Inside a square pedestal, a rotary air union of about 1.5 kg must stand on the turning axis of the column above. Design what carries it. The union rests on two rubber mounts with M4 studs, 28 mm each side of the axis; take their seating plane as the datum. A hose fitting, 20 mm in diameter there, passes down through that plane on the axis and must be free to move with the union. The only support is the pedestal's wall, whose inner face is 142 mm from the axis. It has two 9 mm holes, 170 mm apart and 45 mm above the datum. The part enters from below through a 276 mm square opening. Loads are the union's weight, the pull of its hose and slight drag as the arm turns. 40 a year.

The union's weight is only 15 N, but it hangs 142 mm from the wall, and the hose and the turning column tug at it sideways. One piece of 4 mm S235, laser-cut and bent once, gives a shelf and an upright flange without welding.

The flange rises 61 mm, so the two M8 screws sit 45 mm above the shelf, with 16 mm from their centres to the upper edge. At the wall the shelf is 200 mm wide, to take the sideways pull across the widely spaced screws. It then tapers to 70 mm just past the axis, which leaves room for hands and hose.

A 38 mm hole on the axis leaves 9 mm round the fitting, so the union can follow its rotor without touching. Two 4.5 mm holes take the mounts' studs. The inside bend radius is 5 mm. The flange's holes are drilled after bending, so that the bend's scatter doesn't shift their height.

CAD program (CadQuery, mm):

```python
"""Union bracket."""

import cadquery as cq
from math import cos, pi, radians, sin

CLEAR = {4: 4.5, 5: 5.5, 6: 6.6, 8: 9, 10: 11, 12: 13.5, 20: 22}
PEDESTAL_W = 300
PEDESTAL_WALL = 8
BRACKET_Z = 340
BRACKET_PITCH = 170
SHELF_W, SHELF_TIP, SHELF_T, SHELF_PAST = 200, 70, 4, 35  # bracket of the rotary union
SHELF_DROP, SHELF_LIP, SHELF_BEND, SHELF_HOLE = 45, 16, 5, 38  # the union's inlet fitting hangs free in the hole
UNION_PITCH = 56


def circle(d, count, turn=0):
    return [(d / 2 * cos(radians(turn) + 2 * pi * k / count), d / 2 * sin(radians(turn) + 2 * pi * k / count)) for k in range(count)]


BRACKET_HOLES = [(s * BRACKET_PITCH / 2, BRACKET_Z) for s in (-1, 1)]
UNION_HOLES = circle(UNION_PITCH, 2)


def shelf_plan(start):
    """The bracket's plan: full width from its flange, then tapering to the union."""
    taper = -PEDESTAL_W / 2 + PEDESTAL_WALL + SHELF_PAST
    half = [(SHELF_W / 2, start), (SHELF_W / 2, taper), (SHELF_TIP / 2, SHELF_PAST)]
    return half + [(-x, y) for x, y in reversed(half)]


wall, top = -PEDESTAL_W / 2 + PEDESTAL_WALL, SHELF_DROP + SHELF_LIP
plan = cq.Workplane("XY").polyline(shelf_plan(wall)).close().extrude(top, both=True)
bracket = (
    cq.Workplane("YZ")
    .polyline([(wall, -SHELF_T), (SHELF_PAST, -SHELF_T), (SHELF_PAST, 0), (wall + SHELF_T, 0), (wall + SHELF_T, top), (wall, top)])
    .close()
    .extrude(SHELF_W / 2, both=True)
    .edges(cq.selectors.NearestToPointSelector((0, wall, -SHELF_T)))
    .fillet(SHELF_BEND + SHELF_T)
    .edges(cq.selectors.NearestToPointSelector((0, wall + SHELF_T, 0)))
    .fillet(SHELF_BEND)
    .intersect(plan)
    .copyWorkplane(cq.Workplane("XY"))
    .pushPoints([(0, 0)])
    .hole(SHELF_HOLE)
    .copyWorkplane(cq.Workplane("XY"))
    .pushPoints(UNION_HOLES)
    .hole(CLEAR[4])
    .copyWorkplane(cq.Workplane("XZ", origin=(0, wall, 0)))
    .pushPoints([(x, SHELF_DROP) for x, _ in BRACKET_HOLES])
    .hole(CLEAR[8])
)

result = bracket
```
